At the upper end of a filter cartridge, two felt layers, their inner and outer cages and a drainage sleeve must be joined to a steel cap and sealed, so that no air slips past their ends. Measured from the cap's axis, the cap is 286 mm in inside diameter and 14 deep, with a corner radius of 4. The stack of layers reaches from 186 to 282 in diameter. Four small feet on the inner cage hold it 4 mm off the cap's floor. A clamp presses on the cap with 450 N, and the cartridge is lifted by it. Everything is soaked in cutting oil. Sixteen cartridges in each of 60 collectors make 960 a year.

Five layers of different stiffness end here, and a cut gasket would not seal each of them. A liquid that sets round them does. I pour polyurethane into the upturned cap, stand cages and felt in it, and leave it until it has set.

The resin is 12 mm deep in a cap of 14, so the rim keeps 2 mm against spilling. The feet leave 4 mm of resin under the layers, and their ends are sunk 8 mm.

It is a full disc, closed across the middle, because no air passes this end. Round the outside, 2 mm of resin fills the gap between sleeve and cap.

Felt and sleeve are soft, so the clamp's 450 N passes mainly through the two steel cages. The inner one stands with its feet on the cap's floor, steel on steel, and only the outer one presses on the resin. Its end is 1 mm thick and has about 845 mm², so even if it took the whole 450 N, that would make 0.53 N/mm². Cast polyurethane bears more than 1 N/mm², so bond and sealing matter here, not strength.

CAD program (CadQuery, mm):

```python
"""Top potting, as poured in the upturned cap, whose floor is z = 0; on the cartridge it is the other way up."""

import cadquery as cq

CARTRIDGE_D = 290
CAP_T = 2
SLEEVE_T, CAGE_T, FELT_T, POTTING_T, POTTING_H, POTTING_RIM = 6, 1, 20, 4, 12, 2
CAGE_FEET, FOOT_ARC = 4, 10  # on them the inner cage holds the felt off the caps while the resin sets
SLEEVE_R = CARTRIDGE_D / 2 - CAP_T - POTTING_RIM
BED_R = SLEEVE_R - SLEEVE_T - CAGE_T


def cage_feet():
    """At one end of the inner cage, from z = 0 upward."""
    foot = (
        cq.Workplane("XZ")
        .moveTo(BED_R - 2 * FELT_T - CAGE_T, 0)
        .rect(CAGE_T, POTTING_T, centered=False)
        .revolve(FOOT_ARC, (0, 0, 0), (0, 1, 0))
    )
    feet = foot
    for k in range(1, CAGE_FEET):
        feet = feet.union(foot.rotate((0, 0, 0), (0, 0, 1), 360 * k / CAGE_FEET))
    return feet


outside = CARTRIDGE_D - 2 * CAP_T
corner = POTTING_T

groove = (
    cq.Workplane("XY", origin=(0, 0, POTTING_T))
    .circle(SLEEVE_R)
    .circle(BED_R - 2 * FELT_T - CAGE_T)
    .extrude(POTTING_H)
)

result = (
    cq.Workplane("XY")
    .circle(outside / 2)
    .extrude(POTTING_H)
    .faces("<Z")
    .edges()
    .fillet(corner)
    .cut(cage_feet())
    .cut(groove)
)
```
